Design the rotating top of an outrunner motor, 28 mm across. It joins shaft, magnet ring and propeller, at up to 8,000 rpm, 0.12 N m and 8 N of lift. Heights are from the motor's mounting face.

The shaft is 3.00 mm, reaches 31.5 and has a flat for a set screw from 21.5 to 25.5. The upper bearing ends at 20; its inner ring is 4.3 across, and the fixed tube round it is 9. No pressing force may land on that bearing. The wound stator, 22 across, ends at 20.5 and needs cooling air.

The steel magnet ring has a 26.00 bore and 28 outside, with its top at 21.5 and a 0.3 lead-in. Its magnets fill the bore up to 18.5 and want a stop there. On top, at 29.5, sits a propeller adapter, 18.5 across, with three M2 screws at radius 6.8.

We build 4,800 motors a year.

Everything here must run true to the shaft, so spigot, shoulder and bore are turned in one chucking, from 6061 bar for low rotating mass. The bore is 2.98, a press on the shaft. Its boss is 4.2 wide, to face only the inner ring, and ends at 20.3, so 0.3 mm stays open when the bell is pressed home.

The spigot is 26.05 across, a 0.05 press in the steel ring, and reaches down to 18.5, where it stops the magnets. After both lead-ins 2.4 mm of it grips, so retaining compound backs the press.

Inside, a room 23.6 across rises to 25.2, clear of the winding. Six curved vents, 2.6 wide, open through the roof, and the three M2 threads stand inside their ring, in line with the ribs between them. The roof is 4.3 thick there, enough for two diameters of thread. An M2.5 set screw at 23.5 meets the flat; a 2.7 hole in the skirt lets it and its key through.

CAD program (build123d, mm):

```python
"""End bell."""

import math
from build123d import *

MOTOR_D = 28
TUBE_TOP = 20
RING_Z, RING_H, RING_BORE = 7.5, 14, 26
BELL_Z = RING_Z + RING_H
BELL_SPIGOT, BELL_PRESS, BELL_SKIRT, BELL_TOP, BELL_TOP_D = 3, 0.05, 25, 29.5, 19
BELL_ROOM_D, BELL_ROOF, BELL_HUB_D, BELL_HUB_Z, BELL_BOSS_D = 23.6, 25.2, 9, 20.5, 4.2
BELL_BORE, BELL_LEAD = 2.98, 0.3
BELL_GAP = 0.3  # under the boss, 0.2 at the least: the press never sets the bell down on the upper inner ring
BELL_BOSS_Z = TUBE_TOP + BELL_GAP
VENTS, VENT_R, VENT_W, VENT_ARC = 6, 10.3, 2.6, 26
SET_SCREW = 2.5
SET_SCREW_Z = 23.5
SET_SCREW_WAY = 2.7
ADAPTER_BOLT_R = 6.8
UP = (Align.CENTER, Align.CENTER, Align.MIN)


def polar(radius, degrees):
    return radius * math.cos(math.radians(degrees)), radius * math.sin(math.radians(degrees))


def section(points):
    """A half section (radius, height), to be revolved about z."""
    with BuildSketch(Plane.XZ) as sketch:
        Polygon(*points, align=None)
    return sketch.sketch


def facing(at, way):
    """A place at a point, with its z along a direction."""
    return Location(Plane(at, z_dir=way))


ADAPTER_BOLTS = [polar(ADAPTER_BOLT_R, 60 + 120 * k) for k in range(3)]

spigot, low = (RING_BORE + BELL_PRESS) / 2, BELL_Z - BELL_SPIGOT
with BuildPart() as bell:
    revolve(section([(BELL_BORE / 2 + BELL_LEAD, BELL_BOSS_Z), (BELL_BOSS_D / 2, BELL_BOSS_Z), (BELL_BOSS_D / 2, BELL_HUB_Z), (BELL_HUB_D / 2, BELL_HUB_Z), (BELL_HUB_D / 2, BELL_ROOF),
                     (BELL_ROOM_D / 2, BELL_ROOF), (BELL_ROOM_D / 2, low), (spigot - 0.3, low), (spigot, low + 0.3), (spigot, BELL_Z), (MOTOR_D / 2, BELL_Z),
                     (MOTOR_D / 2, BELL_SKIRT), (BELL_TOP_D / 2, BELL_TOP), (BELL_BORE / 2, BELL_TOP), (BELL_BORE / 2, BELL_BOSS_Z + BELL_LEAD)]), Axis.Z)
    with BuildSketch(Plane.XY.offset(BELL_ROOF)):
        with BuildLine(mode=Mode.PRIVATE):
            middle = CenterArc((0, 0), VENT_R, (360 / VENTS - VENT_ARC) / 2, VENT_ARC)
        with PolarLocations(0, VENTS):
            SlotArc(middle, VENT_W)
    extrude(amount=BELL_TOP, mode=Mode.SUBTRACT)
    with Locations(*ADAPTER_BOLTS):
        Hole(2 / 2)
    with Locations(facing((0, 0, SET_SCREW_Z), (1, 0, 0))):
        Cylinder(SET_SCREW / 2, MOTOR_D, align=UP, mode=Mode.SUBTRACT)
    with Locations(facing((BELL_HUB_D, 0, SET_SCREW_Z), (1, 0, 0))):
        Cylinder(SET_SCREW_WAY / 2, MOTOR_D, align=UP, mode=Mode.SUBTRACT)

result = bell.part
```
